Design the arm that holds the water hose of a cleaning robot away from its mast and swings with it. Its centreline is horizontal and starts at the axis of a vertical swivel sleeve, 50 mm in outside diameter and 49 mm high, to which the arm is joined for good at mid height; 295 mm out it ends in a removable socket with a 38.3 mm bore, 15 mm deep, whose two M5 set screws point in from 45 degrees below the horizontal on either side, 7.5 mm from the arm's end. A 10 mm water tube starts at a fitting inside the end (24 mm across flats, 20 mm long), leaves the centreline at 135 mm and climbs until it is 46 mm higher at 62 mm, and runs level from there into an elbow on the sleeve's axis, whose mouth is 24 mm out; the hose pulls with 50 N at 366 mm, outdoors in rain, and 150 are needed a year.

A round tube takes the pull from any side and hides the water line. The socket's bore calls for 38.1 mm, a stock size. With a 1.6 mm wall the inside is 34.9 mm, which clears the 27.7 mm corners of the fitting.

At the sleeve the moment is 50 N × 341 mm = 17 N m, or about 11 MPa in the tube; where a slot weakens it further out, it is about 12. 6061-T6 has ample reserve for that, even softened beside a weld.

The tube is sawn, then coped to 50.2 mm, so that it wraps the sleeve and can be welded all round. Powder coating follows, with the last 15 mm and its holes masked: a coat of 0.06 to 0.1 mm would take up most or all of the socket's 0.2 mm of play, and close the 5.1 mm holes to less than the M5 screws need.

The water tube crosses the arm's top 105 mm out, at a slant. A slot of 40 by 13 mm there leaves room for a rubber edging round the 10 mm tube.

Two 5.1 mm holes near the end let the set screws enter the wall as pins, so they can't slip. Rain that gets in at the slot runs out through two 4 mm holes underneath, one near each end.

The part in build123d (millimetres):

```python
"""Hose arm."""

from functools import cache
from math import cos, pi, sin
from build123d import *

X, Y, Z = Vector(1, 0, 0), Vector(0, 1, 0), Vector(0, 0, 1)
SIDES = (-1, 1)
SLEEVE_D = 50
ARM_D = 38.1
ARM_WALL = 1.6
ARM_END = 295
ARM_HOLE_Y = 105
SOCKET_DEPTH = 15


def frame(origin, normal=Z, along=None):
    """A plane at origin that faces normal."""
    normal = Vector(normal).normalized()
    along = Vector(along) if along is not None else Y if abs(normal.X) > 0.99 else X
    return Plane(origin, x_dir=along - normal * along.dot(normal), z_dir=normal)


def pad(plane, sketch, t, mode=Mode.ADD):
    extrude(plane * sketch, amount=t, dir=plane.z_dir, mode=mode)


def holes(points, d, plane=Plane.XY, span=(-1, 8)):
    """Plain holes along the plane's normal."""
    with Locations(*[Location(plane) * Pos(x, y, sum(span) / 2) for x, y in points]):
        Cylinder(d / 2, span[1] - span[0], mode=Mode.SUBTRACT)


def rod(d, start, end, plane=Plane.XY, mode=Mode.ADD):
    with Locations(Location(plane) * Pos(0, 0, (start + end) / 2)):
        Cylinder(d / 2, abs(end - start), mode=mode)


ARM_START, ARM_SLOT, ARM_DRAINS, DRAIN_D = 14, (40, 13), (40, 260), 4
SOCKET_PIN_WAYS = [(s * cos(pi / 4), -sin(pi / 4)) for s in SIDES]  # two set screws from below pin the socket to the arm


@cache
def make_hose_arm():
    """Along x, coped to the sleeve; the water tube leaves through its top."""
    with BuildPart() as part:
        rod(ARM_D, ARM_START, ARM_END, Plane.YZ)
        rod(ARM_D - 2 * ARM_WALL, 0, ARM_END, Plane.YZ, Mode.SUBTRACT)
        holes([(0, 0)], SLEEVE_D + 0.2, span=(-ARM_D, ARM_D))
        with BuildSketch() as slot:
            with Locations((ARM_HOLE_Y, 0)):
                SlotOverall(*ARM_SLOT)
        pad(Plane.XY, slot.sketch, ARM_D, Mode.SUBTRACT)
        holes([(x, 0) for x in ARM_DRAINS], DRAIN_D, span=(-ARM_D, 0))
        for y, z in SOCKET_PIN_WAYS:
            rod(5.1, 0, ARM_D, frame((ARM_END - SOCKET_DEPTH / 2, 0, 0), (0, y, z)), Mode.SUBTRACT)
    return part.part


result = make_hose_arm()
```
